The visible upper body of a robotic mower, over a sealed chassis. Datum: on the ground, midway between the drive wheels; x to the tail, y to the right, z up.

- Wheels: 212 mm across, axle at z = 106, outside y ±154; keep 10 mm clear.
- Chassis towers for screws from below, tops at (-72, ±143, 208), (165, ±143, 187), (255, ±141, 184) and (363, ±45, 178).
- Chassis lid rises to z = 190 at x 113 to 232.
- Top panel rests at z = 194, screwed from below at (89, ±80), (256, ±84) and (328, ±42).
- Through the deck: 8 mm dial shaft at (183, 69), 32 × 16 mm plug at (144, -96), leads at (256, -40). A camera pod reaches down through the front, within x -144 to 66 and y ±110.
- Skirt's top edge: z = 160.
- Nose and lamps, at the front: they end 0.3 mm under a line at z = 157 out to y ±80, which rises to 176 at y ±186.
- Whole mower within 650 × 460 × 280 mm.
- May be lifted by it: 100 N.
- Sun, rain, knocks.
- 10,000 a year.

One large curved skin with many openings calls for a mould. ASA holds its colour in the sun without paint.

- The wall is 3 mm. Shoulder and ridge stay crisp outside, while the inside of these bends is rounded.
- The wheel arches have a radius of 122 mm, centred at x = 2, z = 101. The nearest point of a wheel is 10.6 mm away.
- Behind the arches the lower edge is level at z = 160, where the skirt begins. At the front it rises toward the sides.
- A sunken deck carries the top panel at z = 194. Its underside lies at 191, 1 mm above the lid.
- Eight bosses, 7.4 mm across, stand on the chassis towers. Their pilot holes end inside the wall, so no screw shows. If only two of them take a lift, each carries 50 N.
- The deck has clearance holes for dial shaft, plug and leads, and an opening 0.8 mm wider than the pod all round.
- Below the pod this opening runs on straight down to z = 170, right through the wall. If it stopped 0.8 mm under the pod, at z = 175.2, it would end inside the sloping wall at the front, and leave a lip that thins from 3 mm to nothing over about 9 mm, which would mould ragged and chip.

The model, in CadQuery:

```python
"""Shell."""

import math
import cadquery as cq

FINE_DRAFT = 0.6
WALL = 3
PILOT = {2.9: 2.3, 3.5: 2.8, 4.2: 3.3}  # holes for thread-forming screws
CLEAR = {2.9: 3.3, 3.5: 4, 4.2: 4.7}
BOSS = {2.9: 6.4, 3.5: 7.4, 4.2: 8.6}
SHELL_LINES = [
    # hem            arch edge         ledge             shoulder          ridge             valley           inner edge
    [(-151, 0, 122), (-150, 0, 132), (-148, 0, 142), (-146, 0, 151), (-143, 0, 161), (-130, 0, 170), (-108, 0, 178)],
    [(-151, 60, 122), (-150, 55, 132), (-148, 48, 142), (-146, 42, 151), (-143, 36, 161), (-130, 30, 170), (-108, 24, 178)],
    [(-146, 135, 122), (-145, 122, 132), (-144, 104, 142), (-143, 88, 151), (-141, 72, 161), (-129, 57, 170), (-107, 42, 178)],
    [(-131, 200, 135), (-135, 184, 143), (-137, 148, 153), (-137, 118, 161), (-136, 89, 168), (-123, 69, 173), (-103, 52, 179)],
    [(-106, 201, 177), (-123, 186, 179), (-125, 158, 183), (-126, 128, 186), (-127, 100, 188), (-111, 77, 179), (-94, 58, 181)],
    [(-82, 201, 204), (-101, 186, 214), (-104, 163, 216), (-107, 140, 217), (-110, 112, 218), (-92, 85, 186), (-80, 62, 184)],
    [(-47, 202, 224), (-57, 186, 236), (-59, 165, 239), (-61, 146, 241), (-63, 125, 244), (-58, 95, 195), (-54, 66, 190)],
    [(-5, 203, 232), (-10, 185, 244), (-11, 168, 247), (-12, 152, 250), (-12, 133, 253), (-14, 104, 204), (-14, 72, 198)],
    [(39, 202, 226), (38, 184, 238), (38, 169, 241), (38, 156, 243), (38, 137, 246), (34, 116, 211), (32, 88, 207)],
    [(78, 198, 207), (79, 183, 217), (84, 168, 219), (84, 157, 225), (84, 141, 226), (80, 129, 211), (76, 112, 210)],
    [(106, 193, 179), (109, 184, 190), (116, 174, 194), (120, 157, 212), (120, 144, 214), (117, 133, 209), (115, 121, 208)],
    [(124, 185, 162), (128, 183, 172), (134, 177, 178), (150, 157, 207), (150, 144, 209), (150, 133, 208), (150, 122, 207)],
    [(175, 181, 162), (175, 180, 171), (176, 174, 177), (190, 155, 205), (190, 143, 207), (190, 132, 207), (190, 121, 206)],
    [(240, 176, 162), (240, 175, 170), (240, 169, 176), (245, 150, 203), (245, 139, 206), (245, 128, 206), (245, 117, 205)],
    [(308, 168, 162), (307, 167, 170), (305, 161, 176), (304, 140, 201), (301, 128, 204), (298, 117, 204), (294, 106, 203)],
    [(350, 145, 162), (349, 144, 170), (345, 139, 176), (342, 123, 198), (337, 111, 200), (332, 101, 201), (327, 91, 200)],
    [(382, 114, 162), (381, 113, 170), (376, 110, 175), (370, 102, 194), (364, 92, 196), (358, 82, 197), (350, 73, 197)],
    [(393, 60, 162), (392, 60, 170), (387, 58, 175), (377, 54, 193), (371, 50, 196), (364, 45, 197), (355, 40, 197)],
    [(393, 0, 162), (392, 0, 170), (387, 0, 175), (377, 0, 193), (371, 0, 196), (364, 0, 197), (355, 0, 197)],
]
SHELL_BLENDS = {2: 0.2, 5: 0.42}  # share of the narrower neighbour that each line's radius takes
INNER_BLENDS = {3: 0.1, 4: 0.1, 6: 0.1}  # the crisp lines are rounded on the inside
HEM_Z = 160
BROW = [(80, 157), (186, 176), (230, 178)]  # the shell's edge over the lamps, (y, z)
ARCH_AT, ARCH_R = (2, 101), 122
SHELL_DECK_Z = 194  # sunken deck under the top panel
SHELL_SCREWS = [(-72, 143, 208), (165, 143, 187), (255, 141, 184), (363, 45, 178)]  # x, y, height of the lid's tower
PANEL_SCREWS = [(89, 80), (256, 84), (328, 42)]
DECK_LINE = [(-165, 244), (-120, 247.5), (-70, 249), (-30, 249), (5, 246), (30, 236), (55, 227), (80, 223), (120, 221), (180, 220),
             (240, 219), (290, 216), (335, 212), (385, 205)]
DECK_CROWN_R, PANEL_RIM = 1500, 6
DISPLAY_PLUG, BOOT_HOLE, BOOT_R = (144, -96), (29, 13), 3.5
DIAL_AT = (183, 69)
POD_FLOOR_Z = 176
POD_TOP = [(-144, 0), (-144, 35), (-144, 58), (-128, 83), (-100, 85), (-60, 85), (-20, 84), (15, 83.5), (42, 95), (62, 110), (66, 85), (66, 40), (66, 0)]
POD_FOOT = [(-116, 0), (-116, 28), (-116, 46), (-104, 63), (-82, 66), (-52, 68), (-20, 69), (10, 70), (34, 76), (54, 86), (58, 66), (58, 32), (58, 0)]
WHEEL_Y = 154
DECK_CABLE_AT = (256, -40)  # hole for the leads


def slope(degrees):
    return math.tan(math.radians(degrees))


def both_sides(points):
    """Each (x, y, ...) and its twin at -y."""
    return [(p[0], side * p[1], *p[2:]) for p in points for side in (-1, 1)]


def across(half):
    """A whole outline in (y, z) from its right half."""
    return [*half, *((-y, z) for y, z in reversed(half))]


def pin(at, d, start, end, draft=FINE_DRAFT):
    """A round post or core pin, d across at start and narrowing toward end."""
    length = end - start
    return cq.Solid.makeCone(d / 2, d / 2 - length * slope(draft), length, cq.Vector(at[0], at[1], start))


def boss(at, screw, face, root):
    """A screw boss from its free face down to its root."""
    return pin(at, BOSS[screw], face, root, -FINE_DRAFT)


def pilot(at, screw, face, floor):
    return pin(at, PILOT[screw], face, floor)


def styled_line(poles):
    """A fair cubic curve that follows its control points."""
    spans = len(poles) - 3
    knots = [poles[0]]
    for k in range(1, spans):
        before = 1 / 4 if k == 1 else 1 / 6
        after = 1 / 4 if k == spans - 1 else 1 / 6
        knots.append(poles[k] * before + poles[k + 1] * (1 - before - after) + poles[k + 2] * after)
    knots.append(poles[-1])
    ends = [(poles[1] - poles[0]) * 3, (poles[-1] - poles[-2]) * 3]
    return cq.Edge.makeSpline(knots, tangents=ends, parameters=[float(k) for k in range(spans + 1)], scale=False)


def skin(lines, depth=0, blends=None, open_ends=(True, False)):
    """The solid under a styled surface, depth below it. lines: half rings of control points from nose to tail, lowest first;
    the first and last are level. A room runs out past an open end. blends rounds the lines that it names."""
    lines = [[cq.Vector(*p) for p in line] for line in lines]
    net = [list(line) for line in lines]
    last = len(net[0]) - 1
    for i in range(last + 1) if depth else ():
        def heading(line):
            return cq.Vector(0, 1 if i == 0 else -1, 0) if i in (0, last) else (line[i + 1] - line[i - 1]).normalized()
        for k, line in enumerate(lines):
            below = (line[i] - lines[k - 1][i]).cross(heading(line)).normalized() if k else cq.Vector(0, 0, 1 if open_ends[0] else -1)
            above = (lines[k + 1][i] - line[i]).cross(heading(line)).normalized() if k < len(lines) - 1 else cq.Vector(0, 0, -1 if open_ends[1] else 1)
            net[k][i] = net[k][i] - (below + above) * (depth / (1 + below.dot(above)))
    for line in net:  # square to the centre plane, so that the two halves meet without a crease
        for end, near in ((0, 1), (last, last - 1)):
            line[end] = cq.Vector(line[near].x, 0, line[near].z)
    groups = []
    for k, line in enumerate(net):
        if k not in (blends or {}):
            groups.append([styled_line(line)])
            continue
        rows = []
        for before, here, after in zip(net[k - 1], line, net[k + 1]):
            back = blends[k] * min((before - here).Length, (after - here).Length)
            a, b = here + (before - here).normalized() * back, here + (after - here).normalized() * back
            rows.append((a, (a + here * 2 + b) * 0.25, b))
        groups.append([styled_line(poles) for poles in zip(*rows)])
    faces = [cq.Face.makeRuledSurface(a[-1], b[0]) for a, b in zip(groups, groups[1:])]
    for group in groups:
        if len(group) > 1:
            blend = cq.Solid.makeLoft([cq.Wire.assembleEdges([edge]) for edge in group])
            faces += [face for face in blend.Faces() if face.geomType() != "PLANE"]
    faces += [face.mirror("XZ") for face in faces]
    faces += [cq.Face.makeFromWires(cq.Wire.assembleEdges([edge, edge.mirror("XZ")])) for edge in (groups[0][0], groups[-1][0])]
    return cq.Solid.makeSolid(cq.Shell.makeShell(faces)).fix()


def level(points, z):
    return [(p[0], p[1], z) for p in points]


def deck_height(x, y=0, line=DECK_LINE):
    (x0, z0), (x1, z1) = next(pair for pair in zip(line, line[1:]) if pair[1][0] >= x)
    return z0 + (z1 - z0) * (x - x0) / (x1 - x0) - y * y / (2 * DECK_CROWN_R)


def arches():
    """The openings over the drive wheels."""
    inner = WHEEL_Y - 3
    return (
        cq.Workplane("XZ", origin=(ARCH_AT[0], -inner, ARCH_AT[1]))
        .circle(ARCH_R)
        .extrude(300 - inner)
        .mirror("XZ", (0, 0, 0), union=True)
    )


def shell_skin(depth=0):
    lines = [list(line) for line in zip(*SHELL_LINES)]
    flare = [(x + (x - 120) * 0.008, y * 1.02, 100) for x, y, _ in lines[0]]
    deck = [(130 + (x - 130) * 0.94, y * 0.9, SHELL_DECK_Z) for x, y, _ in lines[-1]]
    blends = {**SHELL_BLENDS, **INNER_BLENDS} if depth else SHELL_BLENDS
    return skin([flare, *lines, deck], depth, {k + 1: share for k, share in blends.items()})


def under_brow():
    """All that lies below the shell's front edge."""
    return (
        cq.Workplane("YZ", origin=(-300, 0, 0))
        .polyline(across([(BROW[-1][0], -300), *reversed(BROW)]))
        .close()
        .extrude(300 + ARCH_AT[0])
        if False
        else cq.Workplane("YZ", origin=(-300, 0, 0))
        .polyline(across([(BROW[-1][0], 0), *reversed(BROW)]))
        .close()
        .extrude(300 + ARCH_AT[0])
    )


def shell_trim():
    """All that lies below the shell's lower edge."""
    hem = cq.Workplane("XY").box(610, 460, HEM_Z, centered=(False, True, False)).translate((-10, 0, 0))
    return under_brow().union(arches()).union(hem)


def pod_ring(spread, z):
    """The pod's outline at its top, wider by a share."""
    return [(x + (x + 40) * spread, y * (1 + spread), z) for x, y in POD_TOP]


def pod_skin(depth=0, foot_z=POD_FLOOR_Z):
    """The pod's outside, drawn on straight down from its floor to foot_z."""
    eaves = [(x, y, deck_height(x, y) - PANEL_RIM - 2) for x, y in POD_TOP]
    return skin([*(level(POD_FOOT, z) for z in sorted({foot_z, POD_FLOOR_Z})), eaves, pod_ring(0.007, 262)], depth, open_ends=(False, True))


towers = both_sides(SHELL_SCREWS)
room = cq.Workplane(obj=shell_skin(WALL)).cut(cq.Compound.makeCompound([boss(p, 3.5, p[2], 270) for p in towers]))

deck_holes = (
    cq.Workplane("XY", origin=(0, 0, SHELL_DECK_Z - 4))
    .pushPoints(both_sides(PANEL_SCREWS))
    .circle(CLEAR[3.5] / 2)
    .extrude(5)
    .union(cq.Workplane("XY", origin=(*DIAL_AT, SHELL_DECK_Z - 4)).circle(16 / 2).extrude(5))
    .union(cq.Workplane("XY", origin=(*DECK_CABLE_AT, SHELL_DECK_Z - 4)).circle(22 / 2).extrude(5))
)
plug_hole = (
    cq.Workplane("XY")
    .box(BOOT_HOLE[0] + 2 * 3, BOOT_HOLE[1] + 2 * 3, 5, centered=(True, True, False))
    .edges("|Z")
    .fillet(BOOT_R + 3)
    .translate((*DISPLAY_PLUG, SHELL_DECK_Z - 4))
)
pilots = cq.Workplane(obj=cq.Compound.makeCompound([pilot(p, 3.5, p[2], p[2] + 27) for p in towers])).intersect(
    cq.Workplane(obj=shell_skin(WALL - 0.4))
)

shell = (
    cq.Workplane(obj=shell_skin())
    .cut(room)
    .cut(shell_trim())
    .cut(cq.Workplane(obj=pod_skin(-0.8, 170.8)))  # down to z = 170, right through the sloping wall at the front
    .cut(deck_holes)
    .cut(plug_hole)
    .cut(pilots)
)

result = shell
```
